A painting robot stands on a welded steel pedestal. This part closes the pedestal at the top and carries the robot's foot. Positions count from the swivel axis.

- Below: four upright 50 mm square tubes, centred on a 386 mm square, to be welded on.
- Above: a flat foot, 324 mm square, held by four M16 bolts on a 270 mm square. The bolts reach 17 mm below the foot.
- Two 12 mm dowels at x = ±148 mm, y = 0 locate the foot and are fixed in this part.
- A 200 mm round service cover in the foot's underside, on the axis, must come out downward with the robot in place.
- A crash stop brings up to 3.5 kN m of overturning moment and 2.6 kN m about the vertical axis.
- Solvent vapour and overspray; hands touch the edges.
- 400 a year.

The tubes' outer faces lie 436 mm apart, so a 450 mm square plate leaves 7 mm all round for a fillet weld. It is laser-cut from 20 mm S235, which welds readily to the legs.

Welding pulls the plate out of flat. Its top is therefore ground afterwards, to 19.5 mm, and only then are the holes tapped and reamed in a jig. That thickness takes the full 17 mm of each M16 bolt. Overturning loads two bolts with 3.5 / 0.27 / 2 = 6.5 kN each.

The dowel holes are 11.98 mm, a press fit. If the dowels alone take the twist, each bears 2.6 / 0.296 = 8.8 kN, or 78 MPa in shear.

A 210 mm window passes the service cover with 5 mm to spare all round. Both faces' edges have a 0.5 mm chamfer for the hands.

CAD program (OpenSCAD, mm):

```openscad
// Pedestal top.

$fn = 192;

eps = 0.01;

EDGE = 0.5; // lead-in chamfer
PIN_FIT = 1 / 500;

function corners(width, depth) =
    [for (s = [[1, 1], [-1, 1], [-1, -1], [1, -1]]) [s.x * width / 2, s.y * depth / 2]];

// The hole that a dowel pin is pressed into.
function tight(pin) = round(pin * (1 - PIN_FIT) * 100) / 100;

TABLE = [450, 19.5]; // from 20 plate
TABLE_CORNER = 10;
TABLE_WINDOW = 210; // the bottom cover and the swivel's screws are reached through it
FOOT_BOLTS = corners(270, 270);
FOOT_BOLT = 16;
FOOT_DOWELS = [[148, 0], [-148, 0]];
FOOT_DOWEL = 12;

// A square plate below z = 0, with rounded corners and chamfered edges.
module plate(width, thick, r) {
    hull()
        for (p = corners(width - 2 * r, width - 2 * r))
            translate([p.x, p.y, -thick]) {
                cylinder(h = thick, r = r - EDGE);
                translate([0, 0, EDGE])
                    cylinder(h = thick - 2 * EDGE, r = r);
            }
}

// A round opening through the plate, chamfered at both faces.
module window(d, thick) {
    r = d / 2;
    rim = r + EDGE + eps;
    rotate_extrude()
        polygon([
            [0, -thick - eps],
            [rim, -thick - eps],
            [r, -thick + EDGE],
            [r, -EDGE],
            [rim, eps],
            [0, eps]
        ]);
}

// Holes square to the top face, through the plate.
module holes(spots, d, thick) {
    for (p = spots)
        translate([p.x, p.y, -thick - eps])
            cylinder(h = thick + 2 * eps, d = d);
}

difference() {
    plate(TABLE[0], TABLE[1], TABLE_CORNER);
    window(TABLE_WINDOW, TABLE[1]);
    // Threads are drawn plain, at their major diameter.
    holes(FOOT_BOLTS, FOOT_BOLT, TABLE[1]);
    holes(FOOT_DOWELS, tight(FOOT_DOWEL), TABLE[1]);
}
```
